A gripper's servo crank has to pull and push a jaw through one link.
- Pins: M3 at both ends, 33.5 mm apart. The link turns on the crank's pin. The jaw's pin is clamped to the link by a nut and washer, and the jaw turns on it.
- The jaw is 3 mm thick and lies on the crank's side of the link, 2.95 mm off its face.
- The crank's radius is 10 mm. With the jaws shut, the servo's axis lies only 5.35 mm to one side of the straight line between the pins, 8.4 mm along from the crank pin.
- The servo horn's hub, 7 mm across, stands out into the link's layer on that axis.
- Servo torque: 0.09 N m rated, 0.18 stalled.
- The layer starts 0.2 mm beyond the crank's face. Depth beyond that costs floor clearance, so keep the link thin.
- It works in a dry room, and we need a single piece.

A straight link would hit the hub. An 8 mm bar has its edge 4 mm from the pin line, which is 1.35 mm from the servo's axis, where the hub needs 3.5. So the link bows 4 mm away from it. At the hub the bow is worth about 3 mm, and the edge, which slopes there, clears by some 0.6 mm with the jaws shut.

The bow costs bending. At stall the force is 0.18 N m / 5.35 mm = 34 N. On a 4 mm offset that makes 136 N mm over 3 x 8² / 6 = 32 mm³, or 4.3 MPa. Direct load adds 1.4.

The jaw's pin costs more. The jaw's force acts 2.95 + 1.5 + 1.5 = 5.95 mm from the middle of the link's thickness, and bends the link the thin way: 34 x 5.95 = 202 N mm. Across the pin hole, where 4.9 mm of width is left, that goes over 4.9 x 3² / 6 = 7.35 mm³ and makes 27 MPa. With 2.3 of direct load there it is 30 MPa at stall, and half that at rated torque. Acrylic breaks at about 70. Acrylic 3 mm thick takes that and keeps the link thin.

The shape is a constant 8 mm band along an arc with round ends, cut by laser. Both pin holes are drilled to 3.1 mm. They leave about 2.5 mm of material each side.

The model, in build123d:

```python
"""Grip link."""

from build123d import *

SHEET = 3  # acrylic
PIVOT_HOLE = 3.1  # drilled, for the M3 pins
BAR_W = 8
GRIP_LINK = 33.5
LINK_BOW = 4


def holes(diameter, *points):
    with Locations(*points):
        Circle(diameter / 2, mode=Mode.SUBTRACT)


with BuildPart() as link:
    with BuildSketch():
        with BuildLine(mode=Mode.PRIVATE):
            middle = SagittaArc((0, 0), (GRIP_LINK, 0), -LINK_BOW)
        SlotArc(middle, BAR_W)
        holes(PIVOT_HOLE, (0, 0), (GRIP_LINK, 0))
    extrude(amount=SHEET)

result = link.part
```
